Two equal spur gears with an idler between them carry the last axis's drive across a robot's wrist. Design that gear, 300 a year.

The idler has 37 teeth of module 2 and is 18 mm wide, on a pin 69 mm from the gear's spindle. Take the upper face of the spindle's top bearing as datum. On it lies a shim, 24 mm outside and nominally 1 mm thick, which sets the bearing's play once the gear is tight against it. The idler's teeth run from 9.25 to 27.25 mm. A circlip on the spindle sits at 26.25 mm and must hold the gear down.

The spindle is 17 mm, with a 5 by 5 by 25 key. The bearing's outer ring, 40 mm across, stands still and must not be touched.

Peak torque is 25 N m, reversing, at 2,700 rpm, in grease.

For a 69 mm centre distance with 37 teeth the gear needs 32: 2 × (32 + 37) / 2 = 69. I make the teeth 16 mm wide, 1 mm inside the idler's at each side, so a small endways error costs no contact.

The tooth force is 25 / 0.032 = 780 N, which bends the root by about 70 MPa. The teeth are therefore sized by the distance they bridge. Case-hardened 16MnCr5 is for wear, since they run fast and reverse.

A hub 28 mm across and 9.25 long reaches down to the shim. The shim is smaller than the hub, so the force goes to the bearing's inner ring only. Over the keyway's corners the hub keeps 2.9 mm. The upper face ends at the circlip, so gear, shim and bearing are held in one stack.

The blank is turned, the keyway broached through and the teeth hobbed. After hardening the 17 mm bore is ground.

CAD program (CadQuery, mm):

```python
"""Wrist gear, drawn upside down: z = 0 is the face at the circlip, and the hub's end, which lies on the shim, is at 25.25.
Names that end in _Z are heights in the wrist, where the datum, the bearing's upper face, is at 76.75."""

import math
import cadquery as cq

LEAD_IN = 0.5  # chamfer at both ends of the bore
SHIM = 1  # laminated; peeled in steps of 0.05 to set the bearing's play
BACKLASH = 0.2
KEY_PLAY = 0.04
SIDES = (1, -1)  # the two flanks of a tooth


def polar(radius, angle):
    return radius * math.cos(math.radians(angle)), radius * math.sin(math.radians(angle))


SMALL_KEY = (5, 2.3)  # DIN 6885 A: width, way in the hub
BORE_CLIP_THICKNESS = 1.75
SPINDLE_BEARING = (17, 40, 13.25)  # 30203
WRIST_MODULE = 2
WRIST_TEETH = 32
WRIST_GEAR_Z = 87
WRIST_GEAR_W = 16
SPINDLE_BEARING_Z = 48.5
BORE_CLIP_Z = SPINDLE_BEARING_Z + SPINDLE_BEARING[2]
SPINDLE_SHIM_Z = BORE_CLIP_Z + BORE_CLIP_THICKNESS + SPINDLE_BEARING[2]


def tooth_half(module, teeth, radius):
    """Half the angle that an involute tooth of 20 degrees spans at a radius."""
    pitch = module * teeth / 2
    roll = [math.acos(min(1, pitch * math.cos(math.radians(20)) / r)) for r in (pitch, radius)]
    return math.degrees((math.pi * module / 2 - BACKLASH) / 2 / pitch + math.tan(roll[0]) - roll[0] - math.tan(roll[1]) + roll[1])


def gear(module, teeth):
    """The outline of a spur gear, one tooth on +x."""
    pitch = module * teeth / 2
    root, tip, step = pitch - 1.25 * module, pitch + module, 360 / teeth
    face = [(r, tooth_half(module, teeth, r)) for r in (pitch + k * module for k in (5 / teeth - 0.95, -0.4, 0, 0.5, 1))]
    foot = (root, face[0][1] + math.degrees((0.25 + 2.5 / teeth) * module / root))

    def arc(radius, start, end):
        return cq.Edge.makeThreePointArc(*[cq.Vector(*polar(radius, a)) for a in (start, (start + end) / 2, end)])

    tooth = []
    for way in SIDES:
        side = cq.Edge.makeSpline([cq.Vector(*polar(r, way * a)) for r, a in face])
        fillet = cq.Edge.makeTangentArc(side.startPoint(), side.tangentAt(0) * -1, cq.Vector(*polar(root, way * foot[1])))
        tooth += [side, fillet]
    tooth.append(arc(tip, -face[-1][1], face[-1][1]))
    tooth.append(arc(root, foot[1], step - foot[1]))
    return cq.Wire.assembleEdges(
        [edge.rotate(cq.Vector(0, 0, 0), cq.Vector(0, 0, 1), step * k) for k in range(teeth) for edge in tooth]
    )


WRIST_HUBS = [(28, WRIST_GEAR_Z - SPINDLE_SHIM_Z - SHIM)]

width = WRIST_GEAR_W
d = SPINDLE_BEARING[0]
key_width, key_way = SMALL_KEY
hubs = WRIST_HUBS

top = width + hubs[-1][1]
part = cq.Workplane("XY").add(gear(WRIST_MODULE, WRIST_TEETH)).toPending().extrude(width)
for across, height in hubs:
    part = part.union(cq.Workplane("XY").circle(across / 2).extrude(width + height))

bore = (
    cq.Workplane("XZ")
    .polyline([
        (0, 0),
        (d / 2 + LEAD_IN, 0),
        (d / 2, LEAD_IN),
        (d / 2, top - LEAD_IN),
        (d / 2 + LEAD_IN, top),
        (0, top),
    ])
    .close()
    .revolve(360, (0, 0), (0, 1))
)
keyway = cq.Workplane("XY").box(d / 2 + key_way, key_width + KEY_PLAY, top, centered=(False, True, False))

result = part.cut(bore).cut(keyway)
```
